The open top of a welded robot hull, 922 × 410 mm outside, needs a flat rim that stiffens it and seats the deck's seal. The seal is 12 mm wide and runs 1 mm inside the hull's outline.

Four removable cross members, 44 mm wide but only 28 mm from 165 mm either side of the centre line to their ends at 190 mm, rest on the rim and carry the deck with 50 kg of payload. Each has an M4 screw at either end, 180 mm from the centre line; these screws lie 50, 232, 642 and 872 mm from the hull's rear end. With the members out, a gearmotor 303 mm long must go down crosswise. Rain reaches the seal's outer edge. One is needed per robot, 120 a year.

One flat piece gives the seal an unbroken seat, so I cut the whole rim from a single 6.35 mm sheet of 5052-H32 by laser and weld it to the hull. The long sides are 14 mm wide, 1 mm more than the seal on each edge. The ends are 22 mm.

The cross members stop short of the seal, so they need support further in. Eight tabs, 36 mm wide, reach to 170 mm from the centre line. That leaves 340 mm between them for the 303 mm gearmotor.

Each tab has a tapped M4 hole at 180 mm. Even with all 490 N of payload on one tab's inner edge, the 21 mm lever gives 10.3 N m on 242 mm³, or 43 MPa. The threads are cut after welding, so that they line up with the members.

The model, in build123d:

```python
"""Top frame. x = 0 lies 437 mm ahead of the hull's rear end, y = 0 on its centre line and z = 0 on the rim's underside."""

import math
from build123d import *

HULL_FRONT, HULL_REAR, HULL_Y = 485, -437, 205
FRAME_T = 6.35
HULL_MID, HULL_L = (HULL_FRONT + HULL_REAR) / 2, HULL_FRONT - HULL_REAR
FRAME_SIDE = 14
FRAME_END = 22
FRAME_TAB = (36, 35)
MEMBERS = [-387, -205, 205, 435]  # x of the cross members' screws
MEMBER_SCREW_Y = 180
MEMBER_SCREWS = [(x, s * MEMBER_SCREW_Y) for x in MEMBERS for s in (-1, 1)]


def frame_blank():
    with BuildSketch(mode=Mode.PRIVATE) as blank:
        with Locations((HULL_MID, 0)):
            Rectangle(HULL_L, 2 * HULL_Y)
            RectangleRounded(HULL_L - 2 * FRAME_END, 2 * (HULL_Y - FRAME_SIDE), 6, mode=Mode.SUBTRACT)
        with Locations(*[(x, math.copysign(HULL_Y - FRAME_TAB[1] / 2, y)) for x, y in MEMBER_SCREWS]):
            RectangleRounded(*FRAME_TAB, 6)  # tabs for the cross members
    return blank.sketch


with BuildPart() as frame:
    extrude(frame_blank(), amount=FRAME_T)
    with Locations(*MEMBER_SCREWS):
        Hole(4 / 2)

result = frame.part
```
